Above a robot vacuum's right wheel, a cover must close the well and hold down the wheel's swinging arm. In mm: x outboard from the centre line, y rearward from the body's centre, z from the floor.

- Tyre: 69 x 15.5, centred at x 109.5, y 1.3, z 34.5.
- The well is open at z 34.5, from x 99.7 to 138 and y −66 to 39.2; behind y 19 it ends at x 120.5.
- Arm journals at y −49.9, z 34.5: 28 across near x 99, 6 across near x 139. The chassis holds their lower halves.
- Chassis bosses at z 34.5: (127, −69), (93.5, −30), (108, 45.5). The first and last have spigots 4.6 x 1.2.
- The arm's top, z 48.5 above the axle, needs a stop for 5 N.
- A spring 7.2 across, at x 133.4, z 55, y −46 to 34, is fitted last.
- A drop switch hangs at (122.8, −28), top at z 65.5; its lead must get out.
- The deck is at z 72.
- 100,000 a year.

Only 3 mm lies between the tyre's top and the deck. The hood's roof is therefore 1.8 mm thick, from 70.1 to 71.9 mm, which leaves about 1 mm over the tyre. It is moulded in ABS.

Half-round notches in its lower edge, 28.3 and 6.3 mm across, close the arm's bearings as the hood is screwed down. Three ears 3.2 mm thick sit on the bosses, and two of them have sockets for the spigots, so the bearing halves line up.

A rib, 6 by 2 mm, comes down from the roof directly above the axle. The 5 N that the spring doesn't carry therefore don't bend the arm between axle and pivot. They still twist the arm, because the rib stands some 15 mm outboard of the tyre's middle. Two posts under the roof carry the switch.

A slot about 8 mm wide runs through the roof along the spring, which can then be hooked on from above once the arm is held. A smaller notch lets the switch's lead out. Both also cut down into the walls, where the deck doesn't cover them: without plugs, some 8 by 13 mm would stay open above the spring and 6 by 9 mm round the lead, and dust would get into the body. Two plugs of soft foam, 9 x 15 x 8 and 7 x 9 x 4 mm, are therefore pressed in there once spring and lead are in place, and the deck holds them down. They are separate parts, and the program below doesn't draw them. The first is 15 mm high for a gap of 13.4 mm, so it stays on the spring, which sinks by about 1 mm there as the arm drops. Gaps of up to 2 mm round and between the spring's coils stay open to fine dust. All openings face up or down, so the mould needs no slides.

CAD program (build123d, mm):

```python
"""Wheel housing right. It is drawn as the left one, with x outboard, and mirrored at the end, so the finished part lies at negative x."""

import math
from functools import cache
from build123d import *

DRAFT = 0.6  # degrees
CLEAR = 3.2
BOSS = 6
SMALL_BOSS = 4.6
SWITCH_PITCH = 6.5
SWITCH_T = 5.8
SWITCH_SCREW, SWITCH_PIN = (-SWITCH_PITCH / 2, 0), (SWITCH_PITCH / 2, 0)
SWITCH_PILOT = 1.6
TYRE_D = 69
AXLE_Y = 1.3
AXLE_Z = TYRE_D / 2
WHEEL_STAGES = [(0.5, 11, 33), (0.5, 12, 32), (0.6, 12, 34), (0.7, 12, 32)]  # module, pinion, wheel: 60.4 to 1
SHAFT_X = [sum(m * (a + b) / 2 for m, a, b in WHEEL_STAGES[:k]) for k in range(5)]  # motor, three pins and axle, along the arm
ARM_L = SHAFT_X[-1]
PIVOT_Y, ARM_SWING = AXLE_Y - ARM_L, 25  # 21.6 of sprung travel
CASE_WALL = 1.6
CASE_ROOMS = [10.6, 9.3, 9.1, 11.4, 12.4]  # inside radius round each shaft
SLEEVE_R = 14
STUB_R = 3
WELL_IN = 99.7
WELL_MID = 120.5
WELL_OUT = 138
WELL_STEP = 19
WELL_REAR = 39.2
WELL_TAIL = [(WELL_OUT, WELL_STEP), (WELL_MID, WELL_STEP), (WELL_MID, WELL_REAR), (WELL_IN, WELL_REAR)]
WELL = [(WELL_IN, -66), (121, -66), (123, -62.8), (134.5, -62.8), (WELL_OUT, -58.5), *WELL_TAIL]
HOOD_ROOF, HOOD_WALL, HOOD_SCREWS = 70.1, 1.8, [(127, -69), (93.5, -30), (108, 45.5)]
HOOD_EARS = [(127, -63.5), (99, -30), (108, 40)]  # where each screw's ear meets the wall
HOOD_EAR, HOOD_SPIGOT = 3.2, (4.6, 1.2)  # two of the three bosses locate a wheel housing
LEAD_WAY = (-45, 63)  # y and z at which the switch's lead leaves a wheel housing
SPRING_X, SPRING_EYE, LEVER_TIP = 133.4, 20.5, 31  # arm spring and the lever it pulls
SPRING_Y = (PIVOT_Y + 3.9, 34)  # its ends; each hook reaches 2 further, into the lever and round a post of the chassis: 20 N, which is 7.9 N at the tyre and 5.3 N at full drop
ARM_SPRING = dict(wire=0.9, outer=7.2, active_coils=38, free_length=56, fitted_length=round(SPRING_Y[1] - SPRING_Y[0], 1))  # wound open, with no initial tension


def outline(points, grow=0.0, z=0.0):
    """A closed wire through corners (x, y) or (x, y, radius), moved outward by grow."""
    corners = [Vector(p[0], p[1], z) for p in points]
    count = len(corners)
    hand = math.copysign(1, sum(corners[k - 1].cross(corners[k]).Z for k in range(count)))
    arcs = []
    for k, corner in enumerate(corners):
        come, go = (corner - corners[k - 1]).normalized(), (corners[(k + 1) % count] - corner).normalized()
        tip = corner + (come + go).cross(Vector(0, 0, hand)) * (grow / (1 + come.dot(go)))
        radius = points[k][2] + grow * math.copysign(1, hand * come.cross(go).Z) if len(points[k]) > 2 else 0
        half = math.acos(come.dot(go)) / 2
        reach = radius * math.tan(half)
        arcs.append((tip - come * reach, tip + (go - come).normalized() * (radius / math.cos(half) - radius), tip + go * reach))
    edges = []
    for k, (start, middle, end) in enumerate(arcs):
        if (end - start).length > 1e-6:
            edges.append(Edge.make_three_point_arc(start, middle, end))
        edges.append(Edge.make_line(end, arcs[(k + 1) % count][0]))
    return Wire(edges)


def prism(points, z0, z1, draft=DRAFT, grow=0.0):
    """The outline at z0, narrowing toward z1 by the draft."""
    solid = Solid.extrude(Face(outline(points, grow, z0)), (0, 0, z1 - z0))
    walls = [face for face in solid.faces() if abs(face.normal_at().Z) < 0.5]
    return solid.draft(walls, Plane((0, 0, z0), z_dir=(0, 0, z1 - z0)), draft) if draft else solid


def prism_x(points, x0, x1, draft=0.0, grow=0.0):
    """The same along x, from corners (y, z)."""
    return prism(points, x0, x1, draft, grow).transform_shape(Plane.YZ.reverse_transform)


def rod(start, end, d, draft=0.0):
    """A round pin or hole of diameter d at its start."""
    way = Vector(end) - Vector(start)
    plane = Plane(origin=start, z_dir=way)
    if not draft:
        return Solid.make_cylinder(d / 2, way.length, plane)
    return Solid.make_cone(d / 2, d / 2 - way.length * math.tan(math.radians(draft)), way.length, plane)


def post(at, d, z0, z1, draft=DRAFT):
    return rod((*at, z0), (*at, z1), d, draft)


def bore(at, d, z0, z1):
    return post(at, d, z0, z1, 0)


def turned(points, at=(0, 0)):
    """A solid of revolution about z from corners (r, z)."""
    section = Face(outline(points)).transform_shape(Plane.YZ.reverse_transform)
    return Solid.revolve(section, 360, Axis.Z).translate((*at, 0))


def span(x0, x1, y0, y1, r=0):
    return [(x, y, r) if r else (x, y) for x, y in ((x0, y0), (x1, y0), (x1, y1), (x0, y1))]


def rect(at, w, h, r=0):
    return span(at[0] - w / 2, at[0] + w / 2, at[1] - h / 2, at[1] + h / 2, r)


def link(a, b, w):
    """A bar of width w from one point to another."""
    side = (Vector(b) - Vector(a)).normalized().cross(Vector(0, 0, w / 2))
    return [(p.X, p.Y) for p in (Vector(a) + side, Vector(b) + side, Vector(b) - side, Vector(a) - side)]


def tan(degrees):
    return math.tan(math.radians(degrees))


def switch_posts(place, foot):
    """A screw's boss and a post with a pin, which carry a 13 x 6 microswitch and reach down by foot."""
    return [place * shape for shape in (post(SWITCH_SCREW, SMALL_BOSS, 0, -foot, -DRAFT), post(SWITCH_PIN, 3.4, 0, -foot, -DRAFT), turned([(0, 0), (0.95, 0), (0.95, 2.7), (0.65, 3), (0, 3)], SWITCH_PIN))]


def switch_pilot(place):
    return place * pilot(SWITCH_SCREW, SWITCH_PILOT, 0, -4.8)


def pilot(at, d, z0, z1):
    """A drafted hole for a thread-forming screw, of diameter d halfway down."""
    return post(at, d + abs(z1 - z0) * tan(DRAFT), z0, z1)


DROP_SWITCH_AT = (SPRING_X - 10.6, PIVOT_Y + LEVER_TIP * math.sin(math.radians(ARM_SWING)) + 8.65, 65.5)
DROP_SWITCHES = {1: Location(DROP_SWITCH_AT, (180, 0, 0)), -1: Location((-DROP_SWITCH_AT[0], DROP_SWITCH_AT[1], DROP_SWITCH_AT[2] - SWITCH_T), (0, 0, 180))}


@cache
def make_wheel_housing():
    def room(grow, plan_grow):
        return prism(WELL, AXLE_Z, 80, grow=plan_grow) & prism_x([(-67, 0), (WELL_REAR + 0.3, 0), (WELL_REAR + 0.3, HOOD_ROOF, 33), (-67, HOOD_ROOF, 9)], 90, 150, grow=grow)

    with BuildPart() as hood:
        add(room(HOOD_WALL, HOOD_WALL + 0.2))
        for at, to in zip(HOOD_SCREWS, HOOD_EARS):
            add([post(at, BOSS + 1, AXLE_Z, AXLE_Z + HOOD_EAR), prism(link(at, to, BOSS + 0.8), AXLE_Z, AXLE_Z + HOOD_EAR)])
        add(room(0, 0.2), mode=Mode.SUBTRACT)
        add(prism(span(122, 128, AXLE_Y - 1, AXLE_Y + 1), HOOD_ROOF + 1, AXLE_Z + CASE_ROOMS[4] + CASE_WALL - 0.04))  # the arm bears on this under load
        add(switch_posts(DROP_SWITCHES[1], HOOD_ROOF + 0.5 - DROP_SWITCH_AT[2]))
        add([rod((x0, PIVOT_Y, AXLE_Z), (x1, PIVOT_Y, AXLE_Z), 2 * r + 0.3) for x0, x1, r in ((96, 101, SLEEVE_R), (137, 141, STUB_R))], mode=Mode.SUBTRACT)
        add([*hood_slots(), switch_pilot(DROP_SWITCHES[1]), *[bore(at, CLEAR, AXLE_Z, AXLE_Z + HOOD_EAR) for at in HOOD_SCREWS]], mode=Mode.SUBTRACT)
        add([post(at, HOOD_SPIGOT[0] + 0.1, AXLE_Z, AXLE_Z + HOOD_SPIGOT[1] + 0.1, 10) for at in HOOD_SCREWS[::2]], mode=Mode.SUBTRACT)
    return hood.part


def hood_slots():
    """The spring is hooked on through one once the housing is screwed down, and the deck then covers it; the switch's lead leaves by the other. Foam plugs close what both leave open in the walls."""
    r = ARM_SPRING["outer"] / 2 + 0.3
    return [prism(span(SPRING_X - r, SPRING_X + r, PIVOT_Y - 3, WELL_STEP + 4), AXLE_Z + SPRING_EYE - r - 0.5, 80, -DRAFT), prism(rect((WELL_IN - 0.8, LEAD_WAY[0]), 4, 6), LEAD_WAY[1], 80, -DRAFT)]


result = mirror(make_wheel_housing(), Plane.YZ)
```
